A small clear lid must stay at any angle, held by friction in its two hinges. This barrel is the moving half of a hinge: it turns with the lid and houses one end of the friction spring.

Depths are from the barrel's end face, on the hinge axis. A shoulder screw enters here: its 4 mm shoulder must seat firmly at 4.3 deep, and 4.5 mm of M3 thread follows. It is tightened to 0.7 N m and must not loosen. Round it sits a coil spring, 6.7 mm outside, which has to be exactly 7.5 mm long when fitted and then pushes with 80 N. Its far end bears 3.7 mm in front of the face.

The barrel is welded on to a stainless 304 leaf, 16 mm wide, whose flat lies 4.5 mm below the axis. Friction loads it with 90 N mm. Ethanol and damp air reach it. At two a heater we need 4,800 a year.

Everything here is round and on one axis, so the barrel is turned from bar and parted off in a single chucking. Stainless 304 matches the leaf for welding and needs no plating.

It is 9 mm across, so that it touches the leaf's flat, and 16 mm long, the leaf's width. The spring's pocket is 7 mm wide and 7.5 - 3.7 = 3.8 mm deep, which leaves a 1 mm wall. A 4.1 mm counterbore goes 0.5 mm deeper and gives the screw's shoulder a flat seat at 4.3. The screw is tightened against metal there, so its torque never changes the spring's length or the friction.

Beyond it the M3 thread runs to 10 mm, past the screw's end at 8.8, in a hole drilled to 12 mm for the tap. The far end stays closed. Both outer edges have a 0.3 mm chamfer.

The model, in OpenSCAD:

```openscad
// Hinge barrel.

$fn = 96;

WASHER = 0.5;
BARREL_D = 9;
BARREL_L = 16;
BLOCK_X = 58;
BLOCK_L = 18;
PIN_L = 20;
PIN_HOLE = 4.1;
PIN_SINK = 3.5;
HINGE_GAP = 0.7;
SPRING_L = 7.5;
SPRING_BORE = 7;
BARREL_THREAD = 10;
BARREL_HOLE = 12;
BARREL_EDGE = 0.3;
BARREL_R = BARREL_D / 2;
LEAF_X = BLOCK_X - BLOCK_L / 2 - HINGE_GAP - BARREL_L / 2;
HEAD_X = BLOCK_X + BLOCK_L / 2 - PIN_SINK + WASHER;
SPRING_X = BLOCK_X - BLOCK_L / 2 + PIN_SINK - WASHER;
SPRING_SEAT = LEAF_X + BARREL_L / 2 - (SPRING_X - SPRING_L);
BARREL_SEAT = LEAF_X + BARREL_L / 2 - (HEAD_X - PIN_L);  // the shoulder is tightened on this floor; the spring alone sets the friction
eps = 0.01;

// Blind hole from the top face at z = 0 down to the given depth.
module hole(r, depth) {
    translate([0, 0, -depth])
        cylinder(r = r, h = depth + eps);
}

module barrel() {
    difference() {
        rotate_extrude()
            polygon([
                [0, -BARREL_L],
                [BARREL_R - BARREL_EDGE, -BARREL_L],
                [BARREL_R, -BARREL_L + BARREL_EDGE],
                [BARREL_R, -BARREL_EDGE],
                [BARREL_R - BARREL_EDGE, 0],
                [0, 0]
            ]);
        hole(1.25, BARREL_HOLE);
        hole(1.5, BARREL_THREAD);  // M3
        hole(PIN_HOLE / 2, BARREL_SEAT);  // flat seat for the screw's shoulder
        hole(SPRING_BORE / 2, SPRING_SEAT);
    }
}

barrel();
```
